We need the link that lets a lure's blade spin round a straight 0.6 mm wire and also fold back along it.

The wire's axis is the datum. Along it the part has 11.0 mm of free length, between a coil 1.84 mm across in front and a loose bead behind. The bead's flat face is 1.9 mm across, and the part runs against it under thrust.

The blade is 0.5 mm sheet with a closed round hole of 2.4 mm and 0.9 mm of metal ahead of the hole. It must hang loosely, go on before the part is threaded on the wire, and move from nearly flat along the wire to square with it.

Water drag on the blade reaches 1.1 N. The lure hits stones, and the part must never jam on the wire afterwards. Fresh water with some grit; the part is in plain sight. Quantity: 200,000 a year.

A strap with two pierced holes would run on edges as thin as the strip. I fold a ring of 0.2 mm brass C260 double instead, so each leg ends in a rolled eye with at least 1.2 mm of bearing.

The eyes are 0.8 mm inside, 0.2 mm over the wire. Above the wire the flanks close at 35° a side to a 0.2 mm gap. The wire cannot enter it, and tan 35° = 0.70 exceeds any likely friction, so it cannot wedge.

The rear leg stands square, to run flat on the bead; the front leg leans at 50°. The part is 7.1 mm long, which leaves it free to slide. The bow leaves 2.4 mm above the wire for the blade's 0.9 mm nose. Its 1.2 mm band, and the rear eye, pass through the blade's hole.

If one leg takes all the drag, it sees 1.1 × 3.9 / 0.096 = 45 MPa, which is low for brass.

The ring is blanked, folded, tumbled and gold plated, then creased over a mandrel that sizes both eyes.

CAD program (FreeCAD, mm):

```python
"""Clevis. The wire runs along x through both eyes, and the bow stands toward +z."""

from math import cos, radians, sin, tan
import FreeCAD as App
import Part
from FreeCAD import Vector

BOW_R, BOW_RISE, BAND = 2.6, 1.3, 1.2
LEG_SLOPE, TOE = 50, 4.5
STRIP, FOLD_D = 0.2, 0.8
CREASE, CREASE_R, LEAF_GAP = 35, 0.3, 0.2  # the eye's flanks close too steeply to grip the wire, which cannot enter the gap
FLANK = ((FOLD_D + STRIP) / 2 * cos(radians(CREASE)) - (CREASE_R + STRIP / 2) * (1 - cos(radians(CREASE)))
         - (LEAF_GAP + STRIP) / 2) / sin(radians(CREASE))


def clevis_outline():
    """The band of the bow and its legs, seen square to the leaves."""
    slope, foot = radians(LEG_SLOPE), BOW_RISE + FOLD_D
    inner_r = BOW_R - BAND

    def point(x, z):
        return Vector(x, -FOLD_D, BOW_RISE + z)

    def on_bow(radius, angle):
        return point(radius * cos(radians(angle)), radius * sin(radians(angle)))

    def leg_end(radius):
        return point(-radius / sin(slope) - foot / tan(slope), -foot)

    outer_arc = Part.Arc(on_bow(BOW_R, 0), on_bow(BOW_R, (90 + LEG_SLOPE) / 2), on_bow(BOW_R, 90 + LEG_SLOPE))
    inner_arc = Part.Arc(on_bow(inner_r, 90 + LEG_SLOPE), on_bow(inner_r, (90 + LEG_SLOPE) / 2), on_bow(inner_r, 0))
    return Part.Wire([
        Part.makeLine(point(BOW_R, -foot), on_bow(BOW_R, 0)),
        outer_arc.toShape(),
        Part.makeLine(on_bow(BOW_R, 90 + LEG_SLOPE), leg_end(BOW_R)),
        Part.makeLine(leg_end(BOW_R), leg_end(inner_r)),
        Part.makeLine(leg_end(inner_r), on_bow(inner_r, 90 + LEG_SLOPE)),
        inner_arc.toShape(),
        Part.makeLine(on_bow(inner_r, 0), point(inner_r, -foot)),
        Part.makeLine(point(inner_r, -foot), point(BOW_R, -foot)),
    ])


# centreline of the folded strip, from leaf to leaf around the eye
crease = radians(CREASE)
fold_r = (FOLD_D + STRIP) / 2
fold_y, fold_z = fold_r * cos(crease), fold_r * sin(crease)
flank_y, flank_z = fold_y - FLANK * sin(crease), fold_z + FLANK * cos(crease)
leaf_y, leaf_z = (LEAF_GAP + STRIP) / 2, flank_z + (CREASE_R + STRIP / 2) * sin(crease)
leaf_top = leaf_z + BOW_RISE + BOW_R


def strip_side(offset):
    """The region within one side of the strip, offset outward from its centreline."""
    dy, dz = offset * cos(crease), offset * sin(crease)
    bend_r = CREASE_R + STRIP / 2 - offset
    bend_y = leaf_y + offset + bend_r - bend_r * cos(crease / 2)
    bend_z = leaf_z - bend_r * sin(crease / 2)

    def points(side):
        return [Vector(-TOE, side * y, z) for y, z in (
            (leaf_y + offset, leaf_top),
            (leaf_y + offset, leaf_z),
            (bend_y, bend_z),
            (flank_y + dy, flank_z + dz),
            (fold_y + dy, fold_z + dz),
        )]

    top_a, leaf_a, bend_a, flank_a, fold_a = points(-1)
    top_b, leaf_b, bend_b, flank_b, fold_b = points(1)
    wire = Part.Wire([
        Part.makeLine(top_a, leaf_a),
        Part.Arc(leaf_a, bend_a, flank_a).toShape(),
        Part.makeLine(flank_a, fold_a),
        Part.Arc(fold_a, Vector(-TOE, 0, -fold_r - offset), fold_b).toShape(),
        Part.makeLine(fold_b, flank_b),
        Part.Arc(flank_b, bend_b, leaf_b).toShape(),
        Part.makeLine(leaf_b, top_b),
        Part.makeLine(top_b, top_a),
    ])
    return Part.Face(wire).extrude(Vector(2 * TOE, 0, 0))


strip = strip_side(STRIP / 2).cut(strip_side(-STRIP / 2))
band = Part.Face(clevis_outline()).extrude(Vector(0, 2 * FOLD_D, 0))
clevis = strip.common(band).removeSplitter()

result = clevis
Part.show(result)
```
